Design the palm-side cover of a right prosthetic hand, 200 a year. It gives the palm its shape under a glove, is sometimes worn bare, and comes off for repairs.
- Datum: wrist axis at the hand's face; x to the elbow, y to the back, z to the thumb.
- Room: x -80 to 0, z -42 to 43, y down to -19; it meets the back cover at y = 7.
- Four finger housings, 13 wide, leave the front at z = -28.5, -8.5, 11.5 and 31.5.
- Metal frame: underside y = -8, or -10 near the wrist, with an M2.5 thread at x -7.3, z 0.
- Board screw heads end at y = -11.6, at (x, z) = (-64, -18.5), (-64, 21.5), (-50.5, 1.5).
- M2 threads in the outer housings' sides: (x, y) = (-65.7, -2.8) at z = -35; (-68.7, -2.8) at z = 38.
- A thumb moves beyond x = -28, z = 16.5. Its joint enters the palm there between x = -26 and -4, and below y = -5 its gear has the room beyond x = -35.2, z = 27.6.
- The wrist's boss, 20.6 wide about z = 0, leaves the rear at x = 0, from y = -5 up.
- The ring and little fingers' 4 mm gears reach about x = -73.5 and -72 at y = -14; the other two fingers' reach x = -72.5 at y = -10.
- Held objects press with up to 54 N.

At 200 a year a mould for this shape, with its undercut sides and inner posts, is hard to justify, so it is printed in PA12 and painted.

The wall is 1.8 mm. That is thin for 54 N in the middle of a palm, so posts 4.4 mm across stand inside it: one ends 0.1 mm from the frame and three end 0.1 mm from the board's screw heads. The cover bends by that little, then the metal takes the load and the board is pressed only at its screws.

The palm is 77.3 mm wide and its face lies at y = -16. The heel is cut off at a slant, and a notch leaves the thumb free. The front has openings 13.6 mm wide, 0.3 mm clear of each housing side. Behind two of them the wall is relieved to 1.4 mm for the teeth of the ring and little fingers' gears. The index finger's opening lies at the slanted palm edge, where the same rounded corner would break out by up to 1.4 mm and leave a sharp-ended gap, about 7.5 mm long, in the front rim. A floor raised far enough for a full wall would block the finger's gear, which sweeps down through the opening as the finger opens and at y = -10 reaches 0.5 mm behind the rim's front. So this corner follows the slanted edge instead and leaves a rim 1 mm thick, 0.3 mm clear of the gear. The thin part is about 10 mm long and only 1.8 mm deep, and the palm's edge behind it has its full wall.

One countersunk M2.5 screw and two M2 side screws hold it, so it lifts off quickly. The M2.5 screw sits on a 7 mm boss that bears on the frame.

CAD program (CadQuery, mm):

```python
"""Palm cover."""

import cadquery as cq

M2_CLEAR = 2.4
M25_CLEAR = 2.9
M2_SINK = 4.5
CROSS_HEAD = 4.7
KNUCKLE_Y = -7
FINGER_PITCH = 20
LITTLE_Z = -28.5
FINGERS = {"index": (-82, 33), "middle": (-82, 35), "ring": (-80.5, 46), "little": (-79, 88)}  # knuckle's x, flexion
FINGER_Z = {name: LITTLE_Z + k * FINGER_PITCH for k, name in enumerate(reversed(FINGERS))}
HOUSING_REAR_W = 13
FOOT_BOTTOM = 2
SIDE_SCREW = (-13.3, 4.2)
SWING_FROM = -20
SWING_WASHER_T = 0.5
PLATE_T = 1
FRONT_LUG = (-26, SWING_FROM - SWING_WASHER_T - PLATE_T, 20.2)
PALM_L, PALM_END, PALM_Y = -73, -0.3, -16
ULNAR_FRONT, ULNAR_REAR, RADIAL_Z, PALM_FLAT_Z, PALM_EDGE_R = -37.3, -35.8, 40, 28, 7
HEEL_CORNER, HEEL_END = (-17.5, -36.2), (-0.3, -17.3)
NOTCH_X, NOTCH_Z, NOTCH_CORNER_R, STEP_X, STEP_Z = -28, 16.5, 5, -35.2, 27.6
PALM_SCREW, SCREW_SUNK = (-7.3, 0), 0.6
BACK_Y = 14
PARTING_Y = 7
COVER_WALL = 1.8
EDGE_RIM = 1  # left of the slanted palm edge at the index finger's way, 0.3 clear of its gear
BACK_EDGE_R = 6
WHEEL_RELIEF_W, WHEEL_RELIEF_L, WHEEL_RELIEF_WALL = 5.6, 3, 1.4  # inside the palm cover
FRAME_PALM = -8
FRAME_BACK = KNUCKLE_Y + FOOT_BOTTOM
TONGUE_PAD = -10
POST_D, FRAME_POST = 4.4, (-32.8, 5.8)  # posts take the grip from the palm cover to the frame
RIB_Z = [LITTLE_Z + (k + 0.5) * FINGER_PITCH for k in range(3)]
BOARD_T = 1
BOARD_Y = -9
BOARD_SCREWS = [(-64, RIB_Z[0]), (-64, RIB_Z[2]), (-50.5, RIB_Z[1])]
BOARD_SCREW = (2, 6, 4, 1.6)  # thread, length, head, head's height
BOSS_HALF = 10.3


def along_x(x):
    """A workplane across x whose sketch axes are y and z."""
    return cq.Workplane("YZ", origin=(x, 0, 0))


def plan(y):
    """A workplane parallel to the palm whose sketch axes are x and z; it extrudes toward the palm side."""
    return cq.Workplane("XZ", origin=(0, y, 0))


def span(u0, u1, v0, v1, radius=0):
    sketch = cq.Sketch().push([((u0 + u1) / 2, (v0 + v1) / 2)]).rect(abs(u1 - u0), abs(v1 - v0)).reset()
    if radius:
        sketch = sketch.vertices().fillet(radius).reset()
    return sketch


def outline(corners):
    """A polygon from (u, v) or (u, v, corner radius)."""
    sketch = cq.Sketch().polygon([c[:2] for c in (*corners, corners[0])]).reset()
    for corner in corners:
        if len(corner) > 2:
            nearest = cq.selectors.NearestToPointSelector((*corner[:2], 0))
            sketch = sketch.vertices(nearest).fillet(corner[2]).reset()
    return sketch


def hole(at, way, d, depth, sink=0):
    """A round hole's body from at along way, with a 90 degree countersink of that diameter."""
    at, way = cq.Vector(at), cq.Vector(way)
    body = cq.Workplane(obj=cq.Solid.makeCylinder(d / 2, depth, at, way))
    if sink:
        body = body.union(cq.Workplane(obj=cq.Solid.makeCone(sink / 2, d / 2, (sink - d) / 2, at, way)))
    return body


def palm_body(wall):
    """The palm's outer shape, or with a wall the room inside it."""
    palm, back, r_palm, r_back = PALM_Y + wall, BACK_Y - wall, PALM_EDGE_R - wall, BACK_EDGE_R - wall
    heel = cq.Vector(HEEL_END[0] - HEEL_CORNER[0], 0, HEEL_END[1] - HEEL_CORNER[1]).normalized()
    front, rear = (
        outline([(palm, ulnar, r_palm), (back, ulnar, r_back), (back, RADIAL_Z - wall, r_back),
                 (-9 + 0.6 * wall, RADIAL_Z - wall, 6 - wall), (palm, PALM_FLAT_Z - 0.3 * wall, 6 - wall)])
        for ulnar in (ULNAR_FRONT + wall, ULNAR_REAR + wall)
    )
    length = PALM_END - PALM_L - 2 * wall
    body = along_x(PALM_L + wall).placeSketch(front, rear.moved(cq.Location(cq.Vector(0, 0, length)))).loft(ruled=True)

    # the heel, cut off at a slant
    heel_plane = cq.Plane(origin=(HEEL_CORNER[0], 0, HEEL_CORNER[1]), xDir=(0, 1, 0), normal=heel.toTuple())
    body = body.intersect(
        cq.Workplane(heel_plane)
        .workplane(offset=-100)
        .placeSketch(outline([(palm - 0.02, wall, r_palm), (back + 0.02, wall, r_back), (back + 0.02, 120), (palm - 0.02, 120)]))
        .extrude(200)
    )
    corner = cq.Vector(HEEL_CORNER[0] - 0.42 * wall, 0, HEEL_CORNER[1] + wall - 0.05)
    rim = [corner - cq.Vector(100, 0, 3), corner, corner + heel * 60 + cq.Vector(1, 0, -1)]
    body = body.intersect(
        plan(30)
        .placeSketch(outline([(rim[0].x, rim[0].z), (corner.x, corner.z, 10 - wall), (rim[2].x, rim[2].z), (rim[2].x, 70), (rim[0].x, 70)]))
        .extrude(60)
    )

    # the thumb's notch
    return body.cut(plan(30).placeSketch(span(NOTCH_X - wall, 30, NOTCH_Z - wall, 70, NOTCH_CORNER_R + wall)).extrude(60))


def cover_shell():
    """Both covers, before they are parted."""
    inner_palm, inner_back = PALM_Y + COVER_WALL, BACK_Y - COVER_WALL
    shell = palm_body(0).cut(palm_body(COVER_WALL))

    # ways for the fingers
    edge = (
        along_x(PALM_L)
        .placeSketch(outline([(PALM_Y + EDGE_RIM, ULNAR_FRONT), (BACK_Y, ULNAR_FRONT), (BACK_Y, RADIAL_Z - EDGE_RIM),
                              (-9 + 0.6 * EDGE_RIM, RADIAL_Z - EDGE_RIM, 6 - EDGE_RIM),
                              (PALM_Y + EDGE_RIM, PALM_FLAT_Z - 0.3 * EDGE_RIM)]))
        .extrude(COVER_WALL + 0.01)
    )  # keeps the rim whole along the slanted edge
    for z in FINGER_Z.values():
        way = (
            along_x(PALM_L)
            .placeSketch(span(inner_palm + 0.3, inner_back + 0.3, z - HOUSING_REAR_W / 2 - 0.3, z + HOUSING_REAR_W / 2 + 0.3, 5.5))
            .extrude(COVER_WALL + 0.01)
        )
        shell = shell.cut(way.intersect(edge))

    # way for the wrist's boss
    shell = shell.cut(
        along_x(PALM_END)
        .placeSketch(span(FRAME_BACK - 0.4, inner_back + 0.1, -BOSS_HALF - 0.4, BOSS_HALF + 0.4))
        .extrude(-COVER_WALL - 0.01)
    )

    # way for the thumb's swing
    return shell.cut(
        cq.Workplane("XY", origin=(0, 0, NOTCH_Z - COVER_WALL - 1))
        .placeSketch(span(FRONT_LUG[0] - 0.8, PALM_END - COVER_WALL - 0.1, inner_palm + 0.1, inner_back - 0.1))
        .extrude(8)
    )


def side_screws():
    """Where each head lies on the cover, and the housing's face under it."""
    little, index = (FINGERS[name][0] - SIDE_SCREW[0] for name in ("little", "index"))
    ulnar = ULNAR_FRONT + (ULNAR_REAR - ULNAR_FRONT) * (little - PALM_L) / (PALM_END - PALM_L)
    y = KNUCKLE_Y + SIDE_SCREW[1]
    return [((little, y, ulnar), FINGER_Z["little"] - HOUSING_REAR_W / 2, 1), ((index, y, RADIAL_Z), FINGER_Z["index"] + HOUSING_REAR_W / 2, -1)]


x, z = PALM_SCREW
cover = cover_shell().intersect(plan(PARTING_Y).rect(300, 300).extrude(50))

# the step that clears the thumb's wheel
cover = cover.cut(plan(FRAME_BACK).placeSketch(span(STEP_X, 0, STEP_Z, 60, 1)).extrude(20))

# room for the last teeth of the two rearmost wheels, when their fingers are open
for name in ("ring", "little"):
    cover = cover.cut(
        along_x(PALM_L)
        .placeSketch(span(PALM_Y + WHEEL_RELIEF_WALL, KNUCKLE_Y, FINGER_Z[name] - WHEEL_RELIEF_W / 2, FINGER_Z[name] + WHEEL_RELIEF_W / 2, 0.5))
        .extrude(WHEEL_RELIEF_L)
    )

cover = cover.union(hole((x, PALM_Y + 1, z), (0, 1, 0), 7, TONGUE_PAD - PALM_Y - 1))
for (u, v), foot in ((FRAME_POST, FRAME_PALM), *((at, BOARD_Y - BOARD_T - BOARD_SCREW[3]) for at in BOARD_SCREWS)):  # posts, on the frame and on the board's screws
    cover = cover.union(hole((u, PALM_Y + 1, v), (0, 1, 0), POST_D, foot - 0.1 - PALM_Y - 1))
cover = cover.cut(hole((x, PALM_Y, z), (0, 1, 0), CROSS_HEAD + 0.4, SCREW_SUNK - 0.2))
cover = cover.cut(hole((x, PALM_Y + SCREW_SUNK - 0.2, z), (0, 1, 0), M25_CLEAR, 10, CROSS_HEAD + 0.4))
for at, face, way in side_screws():
    cover = cover.union(hole((*at[:2], face - way * 0.05), (0, 0, -way), 6, 1))
    cover = cover.cut(hole((*at[:2], at[2] - way * 0.2), (0, 0, way), M2_CLEAR, 4, M2_SINK + 0.4))

result = cover
```
